This crank pin carries a walking robot's leg round in a circle.

- Datum: the step in the pulley's hole; outward positive, in mm.
- Pulley (plastic): inward of the step, a hole 5 deep, 2.1 wide, with a 0.3 chamfer at the step, narrowing to 1.95 over its last 2. Outward, a seat 2.95 deep, 3.0 in diameter at the step and 3.06 at its mouth.
- Leg: 2.5 thick wood with a 3.3 hole, nominally from 3.2 to 5.7. It must turn freely.
- Collar (soft plastic): bore 1.95 with a 0.3 chamfer at each end, length 2.5. It keeps the leg on, and must stop with its inner face at 6.0 without a gauge.
- Load: 28 N across the pin from the leg, when a hand presses on the robot.
- Pupils push it in by hand and may pick up either end first.
- Annual need: 40,000. Dry rooms.

The pin needs a smooth thick middle for the leg and two thinner ends that grip. I head it in C10C from 3 mm wire: each blow extrudes one end to 2 mm, with no turning.

The journal is 3 × 6 mm. One shoulder stops on the pulley's step and the other stops the collar, so the leg's play needs no gauge. Each end is 5 mm long, which makes 16 mm in all. Both ends are alike, so the pin cannot go in the wrong way round.

A straight knurl of 12 teeth runs from each chamfer to 4.4 mm from the tip and raises crests to 2.05 mm, 0.1 mm over the bores. The journal stays plain where the leg turns.

Bending is worst at the 2 mm root, 0.3 mm inward of the step where the hole's chamfer ends, if the seat gives no support and the leg sits fully outward: 28 × 5.05 / 0.785 = 180 MPa, which cold-worked steel takes. Chamfered tips help the pin start.

CAD program (build123d, mm):

```python
"""Pin. Z runs outward from its inner tip; the step in the pulley's hole is at z = 5."""

from build123d import *

WIRE = 2
KNURL_D = 2.05  # over the rolled crests
KNURL_DEPTH = 0.12  # what the grooves displace makes the crests
KNURL_TEETH = 12
PRESS_HOLE = 1.95  # 0.1 tight on the crests
WIRE_CHAMFER = 0.3
EDGE_BREAK = 0.1
PIN_L = 16
JOURNAL_D, JOURNAL_L = 3, 6  # the crank pin's middle carries the leg; one shoulder stops in the pulley, the other stops the collar
PIN_END_L = (PIN_L - JOURNAL_L) / 2
LEAD_IN = 0.3
PIN_KNURLS = ((0, PIN_END_L - 2 * LEAD_IN), (PIN_L - PIN_END_L + 2 * LEAD_IN, PIN_L))  # both ends are alike


def outline(*corners):
    """A polygon of corners (x, y) or (x, y, radius)."""
    with BuildSketch() as shape:
        Polygon(*[corner[:2] for corner in corners], align=None)
        for x, y, radius in (corner for corner in corners if len(corner) == 3):
            fillet(shape.vertices().sort_by_distance((x, y, 0))[0], radius)
    return shape.sketch


def blank(length, *middle):
    """Half the section (r, z) of a headed pin with chamfered ends and these corners between them."""
    radius, tip = WIRE / 2, WIRE / 2 - WIRE_CHAMFER
    return [(0, 0), (tip, 0), (radius, WIRE_CHAMFER), *middle, (radius, length - WIRE_CHAMFER), (tip, length), (0, length)]


def upset(diameter, start, end, root=0):
    """The corners of a thicker length, with broken edges; root is a cone at each shoulder that beds in a bore's lead-in."""
    corners = [*([(WIRE / 2, -root)] if root else []), (WIRE / 2 + root, 0), (diameter / 2 - EDGE_BREAK, 0), (diameter / 2, EDGE_BREAK)]
    return [*[(r, start + z) for r, z in corners], *[(r, end - z) for r, z in reversed(corners)]]


PIN_BLANK = blank(PIN_L, *upset(JOURNAL_D, PIN_END_L, PIN_L - PIN_END_L, root=(PRESS_HOLE - WIRE) / 2 + LEAD_IN))
section = PIN_BLANK
knurls = PIN_KNURLS

length = section[-1][1]
with BuildPart() as wire:
    with BuildSketch(Plane.XZ):
        add(outline(*section))
    revolve(axis=Axis.Z)
    for start, end in knurls:
        low, high = max(start, WIRE_CHAMFER), min(end, length - WIRE_CHAMFER)
        with BuildSketch(Plane.XY.offset(low)):  # crests
            Circle(KNURL_D / 2)
        extrude(amount=high - low)
        with BuildSketch(Plane.XY.offset(start)):  # grooves
            with PolarLocations(KNURL_D / 2 + KNURL_DEPTH, KNURL_TEETH):
                RegularPolygon(2 * KNURL_DEPTH, 4)
        extrude(amount=end - start, mode=Mode.SUBTRACT)

result = wire.part
```
